- Backbone of a 9.5 kg pool robot, between a body above and a base below.
- Datum: floor, midway between the wheels; x across, y rearward, z up.
- Each side: wheel bushings, 26 mm diameter, at y ±139, z 105, seated out to x 186. Pinion bushes, 18.5 mm, at (y, z) = (±69.6, 69.4) and (−193, 48.7), flanges at x 171. Gears inside reach x 151.5.
- Brush of 50 mm radius on that last axis; its support's two screws stand at x 0, y −183 and −203, z 122.
- Base screws: (±141, −116) and (±141, 111), z 24. Body screws: (±131, −188, 171), (±140, 172, 203).
- Handle screws: x ±18 and ±52, y −225, z 149.6; 170 N forward.
- Cable stem, 15 mm, leaves (−70, −179, 178) level, 20° rearward of −x; 100 N.
- Floats with holes: 10.8 mm at (±60, −149), 10 mm at (±139, 125).
- One wheel may carry 93 N. Sun, chlorine. 20,000 a year.

Wheel and pinion axes must stay 78 mm apart for their gears to mesh, so each side's five bearing seats belong in one wall. I mould both walls in one piece with a 3 mm hood that bridges them over the brush. ASA stands the sun.

The side plates are 4 mm thick at the foot behind the hood and thin upward with the core's draft. Two slides form their outsides, and with them the bearing bosses. Those for the wheels start 33 mm across and run out to x 186. That gives each bushing a seat about 34 mm long, and three ribs brace each boss against the wheel's load. Without draft along the slides' pull, seats so long and ribs up to 25.5 mm deep would drag and scuff. So the seats open from 26.2 mm at the plate to 26.5 mm at the mouth, and the ribs thin from 2 mm at the plate to 1.5 mm at x 180. The seats' draft is only a quarter of a degree a side, so their cores are polished lengthwise. At the mouth a loaded wheel's axis can rise 0.15 mm more than in a plain bore. That takes at most 2 × 0.15 × tan 20° = 0.11 mm of the gears' 0.5 mm backlash.

The body's front screws and the cable lie well above the hood. Hollow towers reach up to them, because solid ones would sink and cool slowly. The cable's tower ends in a cradle of cross ribs between four screw bosses. The floats push onto hollow posts.

CAD program (build123d, mm):

```python
"""Chassis."""

import math
from functools import cache
from build123d import *

WALL = 3
DRAFT, SEAT_DRAFT = 1, 0.7
PLAY = 0.3
SIDES = (-1, 1)
AXLE_Y = 139
AXLE_Z = 105
NOSE_Z = (80, 120, 150, 170, 186, 204)
NOSE = [(0, (-245, -243, -241, -235, -224, -203), 208), (70, (-242, -240, -238, -232, -221, -200), 207.5), (120, (-234, -232, -229, -224, -213, -192), 205),
        (150, (-224, -222, -217, -208, -193, -168), 202), (172, (-212, -209, -201, -188, -167, -138), 199)]
SKIRT_Z = 100
GUARD_R = 95
GUARD_IN = 74
GUARD_X = 161.5
GUARD_TOP = 66
MOUTH = [(0, 150), (95, 149), (124, 141), (137, 120), (142, SKIRT_Z - 2)]
RECESS_X = 96
RECESS_Y = -188
RECESS_W = 52
RECESS_Z = 160
BIG = (4, 3.1, 4.4, 8.4)
MODULE = 2
RING_TEETH, PINION_TEETH, TRANSFER_TEETH, MOTOR_TEETH = 94, 16, 40, 30
MOTOR_Z = 62
BUSH_D = 18.5
BUSH_END = 171
BUSH_KEY = 3
SLEEVE_D = 26
BOSS_END = 186
BRUSH_Y = -193
SUPPORT_SCREWS = (-183, -203)
SIDE_IN, SIDE_OUT, SIDE_FOOT, CHEEK_FOOT, MOUTH_BACK = 151.5, 155.5, 27, 41, -213
HOOD_Z = 122
HOOD = [(-137.5, 10), (-139, 58), (-150, 83), (-162, 107), (-167, HOOD_Z)]
SIDE_TOP = [(190, 207), (135, 212), (101, 200), (45, 170), (0, 166), (-60, 186), (-160, 186), (-215, 180)]
BASE_Z = 21
BASE_BEND_Y = 124
BASE_BACK = 190
BASE_TOP = 198
NOSE_SCREW, TAIL_SCREW, GRIP_SCREWS = (131, -188, 171), (140, 172, 203), ((18, -225, 149.6), (52, -225, 149.6))
BASE_SCREWS = ((141, -116), (141, 111))
BASE_BOSS = 21
REAR_FLOAT_Z = 122
MIDDLE_POST, MIDDLE_POST_D, MIDDLE_POST_Z = (60, -149), 11, (66, 130)
FLOAT_POST, FLOAT_POST_D, FLOAT_POST_H, SHELF_HALF = (139, 125), 10, 40, 7
ELBOW_AT = (-70, -179, 178)
ELBOW_HEADING = 20
STEM_D = 15
CABLE_D = 6
ANCHOR_ENDS, ANCHOR_HALF, ANCHOR_DROP, STEM_FLANGE, STEM_FLANGE_D = (30.5, 58), 17, 10.5, (43.7, 46.2), 19
PINCH_AT, PINCH_D, CLAMP_SCREWS, CLAMP_SCREW_Y = (47, 56), 5, (36.9, 52.3), 12.7
PINION_REACH = MODULE * (RING_TEETH - PINION_TEETH) / 2
MOTOR_REACH = MODULE * (TRANSFER_TEETH + MOTOR_TEETH) / 2
BRUSH_Z = AXLE_Z - math.sqrt(PINION_REACH**2 - (BRUSH_Y + AXLE_Y) ** 2)
MOTOR_TO_AXLE = math.hypot(AXLE_Y, AXLE_Z - MOTOR_Z)
TRANSFER_ANGLE = math.atan2(AXLE_Z - MOTOR_Z, AXLE_Y) - math.acos((MOTOR_REACH**2 + MOTOR_TO_AXLE**2 - PINION_REACH**2) / (2 * MOTOR_REACH * MOTOR_TO_AXLE))
TRANSFER_Y, TRANSFER_Z = MOTOR_REACH * math.cos(TRANSFER_ANGLE), MOTOR_Z + MOTOR_REACH * math.sin(TRANSFER_ANGLE)
PINION_PLACES = ((-TRANSFER_Y, TRANSFER_Z), (TRANSFER_Y, TRANSFER_Z), (BRUSH_Y, BRUSH_Z))
BASE_FLOOR = BASE_Z + WALL
ANCHOR = Plane(ELBOW_AT).rotated((0, 0, 180 - ELBOW_HEADING))
UP, DOWN = (0, 0, 1), (0, 0, -1)


def tan(degrees):
    return math.tan(math.radians(degrees))


def polar(r, degrees):
    return r * math.cos(math.radians(degrees)), r * math.sin(math.radians(degrees))


def inset(rows, wall):
    """Rows (station, points) of a skin, moved by wall square to it, toward the left of the way the points run."""
    out = []
    for k, (station, points) in enumerate(rows):
        (s0, before), (s1, after) = rows[max(k - 1, 0)], rows[min(k + 1, len(rows) - 1)]
        moved = []
        for i, point in enumerate(points):
            way = (Vector(points[min(i + 1, len(points) - 1)]) - Vector(points[max(i - 1, 0)])).normalized()
            left = Vector(-way.Y, way.X)
            slope = (Vector(after[i]) - Vector(before[i])).dot(left) / (s1 - s0)
            moved.append(tuple(Vector(point) + left * wall * math.hypot(1, slope))[:2])
        out.append((station, moved))
    return out


def shifted(points, wall):
    return inset([(0, points), (1, points)], wall)[0][1]


def smooth(points):
    """A spline with the same parameters in every row of a loft."""
    return Edge.make_spline([Vector(p) for p in points], parameters=list(range(len(points))))


def closed(*runs):
    """A wire of the given edges and corner points, joined by straight lines."""
    ends = [(r @ 0, r @ 1) if isinstance(r, Edge) else (Vector(r), Vector(r)) for r in runs]
    edges = []
    for run, (_, end), (start, _) in zip(runs, ends, ends[1:] + ends[:1]):
        edges += [run] if isinstance(run, Edge) else []
        edges += [Edge.make_line(end, start)] if (end - start).length > 1e-6 else []
    return Wire(edges)


def across(*runs, x0=-200, x1=200):
    """A side view (y, z) drawn out along x. A list is a curve, a pair a corner."""
    wire = closed(*[Edge.make_spline([Vector(x0, *p) for p in r]) if isinstance(r, list) else (x0, *r) for r in runs])
    return Solid.extrude(Face(wire), (x1 - x0, 0, 0))


def block(x0, x1, y0, y1, z0, z1):
    return Solid.make_box(abs(x1 - x0), abs(y1 - y0), abs(z1 - z0), Plane((min(x0, x1), min(y0, y1), min(z0, z1))))


def peg(d, start, way, length, draft=0):
    """A round boss, pin or hole that narrows by its draft from start."""
    plane = Plane(start, z_dir=way)
    return Solid.make_cone(d / 2, d / 2 - length * tan(draft), length, plane) if draft else Solid.make_cylinder(d / 2, length, plane)


def pad(x0, x1, y0, y1, z0, z1, draft=DRAFT, r=0, at=Plane.XY):
    """A rectangle with corners r at z0, which narrows by its draft toward z1."""
    with BuildPart() as part:
        for z, less in ((z0, 0), (z1, abs(z1 - z0) * tan(draft))):
            with BuildSketch(at.offset(z)), Locations(((x0 + x1) / 2, (y0 + y1) / 2)):
                size = abs(x1 - x0) - 2 * less, abs(y1 - y0) - 2 * less
                RectangleRounded(*size, r - less) if r else Rectangle(*size)
        loft(ruled=True)
    return part.part.solid()


def turned(*points, at=Plane.XY):
    """A section (r, z) turned about the plane's axis."""
    return at * Solid.revolve(Face(closed(*[Edge.make_spline([Vector(r, 0, z) for r, z in p]) if isinstance(p, list) else (p[0], 0, p[1]) for p in points])), 360, Axis.Z)


def both(shape):
    return [shape, shape.mirror(Plane.YZ)]


def common(first, *others):
    for other in others:
        first = Compound(first.intersect(other).solids())
    return first


@cache
def prow(depth):
    """What lies between nose and tail."""
    rows = [(-x, ys, tail) for x, ys, tail in NOSE[:0:-1]] + NOSE
    noses = inset([(x, list(zip(ys, NOSE_Z))) for x, ys, _ in rows], -depth)
    return Solid.make_loft([closed(smooth([(x, *p) for p in nose]), (x, -60, 290), (x, tail - depth - 4, 290), (x, tail - depth + 7, nose[0][1])) for (x, nose), (_, _, tail) in zip(noses, rows)])


def mouth(less=0, y1=-195):
    side = shifted(MOUTH, -less)
    curve = Edge.make_spline([Vector(-x, -270, z) for x, z in side[:0:-1]] + [Vector(0, -270, side[0][1])] + [Vector(x, -270, z) for x, z in side[1:]])
    return Solid.extrude(Face(closed(curve, (side[-1][0] + 9, -270, 10), (-side[-1][0] - 9, -270, 10))), (0, y1 + 270, 0))


def guard_bore(more=0):
    return peg(2 * (GUARD_IN + more), (150, -AXLE_Y, AXLE_Z), (1, 0, 0), 100)


def guard(z0, z1, lean=1):
    """The fin that covers the gap to a front wheel. It thins from z0 to z1; with lean -1 its inside would lean the other way."""
    less, y = abs(z1 - z0) * tan(SEAT_DRAFT), -AXLE_Y - polar(GUARD_R, GUARD_TOP)[0]
    section = closed((GUARD_X - 0.8, y - less, z0), (GUARD_X + 2.5, y - less, z0), (GUARD_X + 2.5 - less, y, z1), (GUARD_X - 0.8 + lean * less, y, z1))
    return common(Solid.extrude(Face(section), (0, -80, 0)), guard_bore(GUARD_R - GUARD_IN)) - guard_bore()


def screw_boss(x, y, z0, z1, size=BIG):
    """A boss from its seat at z0 to its root at z1, and its pilot hole."""
    way = UP if z1 > z0 else DOWN
    return peg(size[3], (x, y, z0), way, abs(z1 - z0), -0.5), peg(size[1], (x, y, z0), way, abs(z1 - z0) - 0.6)


def grip_rib(x, z0, z1, more=0):
    return pad(x - 0.95 - more, x + 0.95 + more, -237.5 - more, -217.2 + more, z0, z1, -0.5)


def anchor_bore():
    """The stem turns in it, held by its flange; behind that, two ring teeth pinch the cable's jacket by a sixth."""
    (start, end), (inner, outer), stem, room, cable = ANCHOR_ENDS, STEM_FLANGE, (STEM_D + PLAY) / 2, STEM_FLANGE_D / 2 + PLAY, CABLE_D / 2 + 0.1
    teeth = [p for at in PINCH_AT for p in ((cable, at), (PINCH_D / 2, at + 0.4), (PINCH_D / 2, at + 1.1), (cable, at + 1.5))]
    return turned((0, start - 1), (stem, start - 1), (stem, inner - PLAY), (room, inner - PLAY), (room, outer + PLAY), (cable, outer + PLAY), *teeth, (cable, end + 1), (0, end + 1), at=Plane.YZ)


def clamp_screws():
    return [(x, s * CLAMP_SCREW_Y) for x in CLAMP_SCREWS for s in SIDES]


def base_line(depth):
    """The base's side view (y, z): flat, then round and up to the tail."""
    r = BASE_BACK - 2 - BASE_BEND_Y
    arc = [(BASE_BEND_Y + u, BASE_Z + r + v) for u, v in (polar(r - depth, a) for a in (-90, -68, -45, -23, -1))]
    return [arc, (BASE_BACK - depth, BASE_TOP + 4)]


def under_hood(depth):
    line = shifted(HOOD, -depth)
    line[-1] = (line[-1][0], HOOD_Z + depth)
    riser = MOUTH_BACK + depth + 1
    return across(line, (riser + 1, HOOD_Z + depth), (riser, MOUTH[0][1] - 0.4 - WALL + depth), (-270, MOUTH[0][1] - 0.4 - WALL + depth), (-270, line[0][1]))


def tower(x, y, depth):
    """A hollow post on the hood, through which a screw reaches the body."""
    return peg(12 + 2 * depth + 2, (x, y, HOOD_Z - 1 + depth), UP, NOSE_SCREW[2] - HOOD_Z - 1.6, 1.5)


def shelves():
    """Ledges on a side plate, for a tail screw and for a rear float: inner end, y, half width and top."""
    return [(TAIL_SCREW[0] - 8, TAIL_SCREW[1], 9, TAIL_SCREW[2]), (FLOAT_POST[0] - SHELF_HALF, FLOAT_POST[1], SHELF_HALF, REAR_FLOAT_Z)]


def under_shelves(rise):
    return [room for x, y, half, z in shelves() for room in both(block(x - 2, 200, y - half, y + half, 0, z - WALL + rise))]


def anchor_tower(depth):
    """A hollow post on the hood, which carries the cable's anchor"""
    start, end = ANCHOR_ENDS
    return pad(start + depth, end - depth, depth - ANCHOR_HALF, ANCHOR_HALF - depth, -ANCHOR_DROP - depth, -125, -SEAT_DRAFT, 3.4 - depth, ANCHOR)


def anchor_cradle():
    """Four cross ribs between four bosses."""
    (start, end), (inner, outer), between = ANCHOR_ENDS, STEM_FLANGE, CLAMP_SCREW_Y - BIG[3] / 2
    pockets = [(start + 2.4, inner - 3.2, between), (inner - PLAY, outer + PLAY, ANCHOR_HALF - 2.4), (outer + 2.7, end - 2.4, between)]
    cuts = [pad(u0, u1, -half, half, 0, -ANCHOR_DROP, SEAT_DRAFT) for u0, u1, half in pockets] + [peg(BIG[1], (*at, 0), DOWN, ANCHOR_DROP) for at in clamp_screws()]
    return ANCHOR * (pad(start, end, -ANCHOR_HALF, ANCHOR_HALF, -ANCHOR_DROP, 0, SEAT_DRAFT, 3.4) - [anchor_bore(), *cuts])


def side_bores():
    """The seats of two wheel bushings and three pinion bushes. They open outward, the way the slides pull."""
    r, start = SLEEVE_D / 2 + 0.1, SIDE_IN - 0.5
    axles = [turned((0, start), (r, start), (r + 0.15, BOSS_END - 0.8), (r + 0.8, BOSS_END), (0, BOSS_END), at=Plane.YZ.shift_origin((0, y, AXLE_Z))) for y in (-AXLE_Y, AXLE_Y)]
    return axles + [peg(BUSH_D - 0.09, (BUSH_END, *place), (-1, 0, 0), BUSH_END - start, SEAT_DRAFT) for place in PINION_PLACES]


def float_post(at, d, z0, z1):
    """A post for a float, and the hole that hollows it."""
    post = turned((0, z1), (d / 2 - 0.7, z1), (d / 2, z1 - 1), (d / 2 + (z1 - z0) * tan(0.5), z0), (0, z0))
    return Pos(*at) * post, peg(d - 3.4, (*at, z0 - 12), UP, z1 - z0 + 9.5, 0.5)


def cheek_wall():
    """The nose's strip beside the brush, under the body's skirt."""
    outline = [(136, -228.5), (150, -223.5), (GUARD_X - 4.5, -220.5), (GUARD_X + 1, -220.5)]
    wires = [closed(*[(x, y + less, z) for x, y in outline], *[(x, y + 3.8 - less, z) for x, y in outline[::-1]]) for z, less in ((CHEEK_FOOT, 0.7), (SKIRT_Z - 0.4, 0))]
    return Solid.make_loft(wires, ruled=True) - mouth(0.4 + WALL)


z0, z1 = SIDE_FOOT, 215
side = across((-240, CHEEK_FOOT), (-208, CHEEK_FOOT), (-196, z0 + 4), (-170, z0), *base_line(z0 - BASE_Z)[:1], (BASE_BACK - 3, SIDE_TOP[0][1]), *SIDE_TOP[1:], (-240, 170), x0=-SIDE_OUT, x1=SIDE_OUT)
inside = prow(WALL + 0.5).fuse(block(-200, 200, MOUTH_BACK - 7.2, 0, 0, SKIRT_Z - 0.4), block(-200, 200, -100, 200, 0, 200))
room = pad(-SIDE_IN, SIDE_IN, -300, 300, z0 - 1, z1, -0.5) - [under_hood(WALL), *under_shelves(0)]
bay = common(pad(-SIDE_IN - 1.2, SIDE_IN + 1.2, -300, 300, z0 - 1, z1, 0.5), under_hood(0).fuse(*under_shelves(0)))
lining = common(mouth(0.4, MOUTH_BACK + 3.2) - [mouth(0.4 + WALL), block(-200, 200, MOUTH_BACK + 2, 0, 0, HOOD_Z)], prow(0), block(-200, 200, NOSE[0][1][2] + 0.8, 0, SKIRT_Z - 1.5, 200))
beside_mouth = common(pad(-SIDE_IN, SIDE_IN, -300, 300, z0 - 1, z1, -0.5), block(-200, 200, -300, MOUTH_BACK + 8, HOOD_Z + WALL, 200)) - mouth(0.4 + WALL / 2)
fin = common(guard(SKIRT_Z - 0.4, CHEEK_FOOT), pad(150, 180, -300, MOUTH_BACK - 1.5, SKIRT_Z, CHEEK_FOOT, SEAT_DRAFT))
with BuildPart() as chassis:
    add(common(side, inside) - room - bay - block(-SIDE_IN, SIDE_IN, -300, MOUTH_BACK, 0, 200) - beside_mouth)
    add([lining, *both(cheek_wall()), *both(fin)])
    bowl = (RECESS_X, RECESS_Y - RECESS_W / 2, RECESS_Y + RECESS_W / 2)
    ring = pad(-bowl[0] - 2.4, bowl[0] + 2.4, bowl[1] - 2.4, bowl[2] + 2.4, RECESS_Z - 0.4, 90, -0.5, RECESS_W / 2 + 0.4) - pad(-bowl[0], bowl[0], bowl[1], bowl[2], RECESS_Z, 89, 0.5, RECESS_W / 2 - 2)
    add([ring - under_hood(WALL / 2), *both(tower(*NOSE_SCREW[:2], 2.6)), anchor_tower(0) - under_hood(WALL / 2), anchor_cradle()])
    add([shelf for x, y, half, z in shelves() for shelf in both(pad(x, SIDE_OUT - 1, y - half, y + half, z - WALL, z, 0, 2))])
    for bx, by in BASE_SCREWS:
        add(both(screw_boss(bx, by, BASE_FLOOR, BASE_FLOOR + BASE_BOSS)[0].fuse(pad(bx, SIDE_OUT - 1, by - 1.3, by + 1.3, BASE_FLOOR + BASE_BOSS, BASE_FLOOR + 9, 0.5))))
        add(both(peg(BIG[1], (bx, by, BASE_FLOOR), UP, BASE_BOSS + 1)), mode=Mode.SUBTRACT)
    post, hollow = float_post(MIDDLE_POST, MIDDLE_POST_D, *MIDDLE_POST_Z)
    rear_post, rear_hollow = float_post(FLOAT_POST, FLOAT_POST_D, REAR_FLOAT_Z, REAR_FLOAT_Z + FLOAT_POST_H)
    add(both(post - under_hood(WALL / 2)) + both(rear_post))
    add([*both(hollow), *both(rear_hollow), anchor_tower(2.6)], mode=Mode.SUBTRACT)
    wall = SIDE_OUT - 1
    add([boss for y in (-AXLE_Y, AXLE_Y) for boss in both(peg(SLEEVE_D + 7, (wall, y, AXLE_Z), (1, 0, 0), BOSS_END - wall, 0.8))])
    add([boss for place in PINION_PLACES for boss in both(peg(BUSH_D + 6, (wall, *place), (1, 0, 0), BUSH_END - wall, 0.8))])
    add([rib for y in (-AXLE_Y, AXLE_Y) for a in (30, 90, 150) for rib in both(Pos(0, y, AXLE_Z) * Rot(a, 0, 0) * Solid.make_loft([closed((wall, 15, t), (BOSS_END - 6, 15, 0.75 * t), (wall, 42, t)) for t in SIDES], ruled=True))])  # they thin outward, for the slides
    add([cut for bore in side_bores() for cut in both(bore)] + [cut for y in (-AXLE_Y, AXLE_Y) for cut in both(block(BOSS_END - 7.3, BOSS_END + 1, y - 18, y + 18, AXLE_Z - 2.1, AXLE_Z + 2.1))], mode=Mode.SUBTRACT)
    add([notch for y, z in PINION_PLACES for notch in both(block(BUSH_END - 5.3, BUSH_END + 1, y + 8, y + 14, z - BUSH_KEY / 2 - 0.1, z + BUSH_KEY / 2 + 0.1))], mode=Mode.SUBTRACT)
    add(both(tower(*NOSE_SCREW[:2], 0)) + [hole for x, y, z in (NOSE_SCREW, TAIL_SCREW, *GRIP_SCREWS) for hole in both(peg(BIG[2], (x, y, z + 1), DOWN, 6))], mode=Mode.SUBTRACT)
    add([seat for x, y, z in GRIP_SCREWS for seat in both(peg(BIG[3], (x, y, z), UP, 2).fuse(grip_rib(x, z, z + 2, PLAY)))], mode=Mode.SUBTRACT)
    add([peg(BIG[2], (0, y, HOOD_Z - 1), UP, 6) for y in SUPPORT_SCREWS] + both(peg(9, (60, RECESS_Y, HOOD_Z - 1), UP, 6)), mode=Mode.SUBTRACT)  # and two drains

result = chassis.part
```
